- Closes the rear of a servo motor over its encoder.
- Datum: the motor's axis, on the housing's rear face.
- Housing face: an octagon 57.7 mm across, with four sides of 36 mm, shorter ones between them, and corners of 1 mm radius. A closed box, 33 mm wide, rises above one long side and needs no cover. The encoder's room is a 46 mm bore in its middle.
- Threads: four M3, 8 mm deep, at (±24.5, ±13).
- A flat nitrile gasket, 0.5 mm thick, lies between and is to be squeezed to about 0.4 mm.
- No screw heads may stand out, since fitters handle the motor by this end.
- Dust and splashing water outside; no other load.
- The motor runs on 230 V and is earthed at its housing; the cover must be earthed through the housing too.
- Volume is 600 a year, with next to no money for tooling.

With no load but the gasket's push, this can be a flat plate. Laser cutting needs no tool, which suits 600 a year, and the outline simply repeats the housing's octagon, so no edge stands out. I choose 5052 because it resists splashed water well; paint covers it, except in the countersinks. These are masked and stay bare, because the gasket insulates the plate and only the screws can earth it.

The screw heads set the thickness. An M3 countersink 6.8 mm wide goes 1.7 mm deep above its 3.4 mm hole. In 3 mm sheet, 1.3 mm is left under it, and the heads lie flush. Thinner sheet would leave little for them to pull on.

The thickness also has to keep the plate flat between screws, which are up to 49 mm apart, so that the gasket is pressed all round. How evenly it seals is to be tested with water. The countersinks are cut in a jig after the laser.

The model, in build123d:

```python
"""End cover.

z = 0 is its outer face, where the countersinks open; z runs toward the housing, whose face lies at z = 3.4 with the gasket squeezed.
"""

from build123d import *

CLEAR = {2.5: 2.9, 3: 3.4, 4: 4.5, 5: 5.5, 6: 6.6}  # clearance holes
SINK_D = 6.8  # 90 degree countersink for ISO 10642 M3
MOTOR_W = 57.7
MOTOR_FLAT = 36
END_COVER_T = 3
FLUTE_R = 8
FLUTE_AT = 37
MOTOR_TIES = [(x * 24.5, y * 13) for x, y in ((1, 1), (-1, 1), (-1, -1), (1, -1))]


def facing(origin, way):
    """A place on a face whose outward normal is way."""
    return Location(Plane(origin=origin, z_dir=way))


def on_face(points, z, way=1):
    return Locations(*[facing((x, y, z), (0, 0, way)) for x, y in points])


def motor_outline(fluted=False):
    with BuildSketch() as outline:
        Rectangle(MOTOR_W, MOTOR_W)
        chamfer(outline.vertices(), (MOTOR_W - MOTOR_FLAT) / 2)
        fillet(outline.vertices(), 1)
        if fluted:
            with PolarLocations(FLUTE_AT, 4, start_angle=45):
                Circle(FLUTE_R, mode=Mode.SUBTRACT)
    return outline.sketch


outline = motor_outline()
thickness = END_COVER_T
holes = ()
sinks = MOTOR_TIES

with BuildPart() as flat:
    extrude(outline, amount=thickness)
    for d, places in holes:
        with Locations(*places):
            Hole(d / 2)
    if sinks:
        with on_face(sinks, 0, -1):
            CounterSinkHole(CLEAR[3] / 2, SINK_D / 2, counter_sink_angle=90)

result = flat.part
```
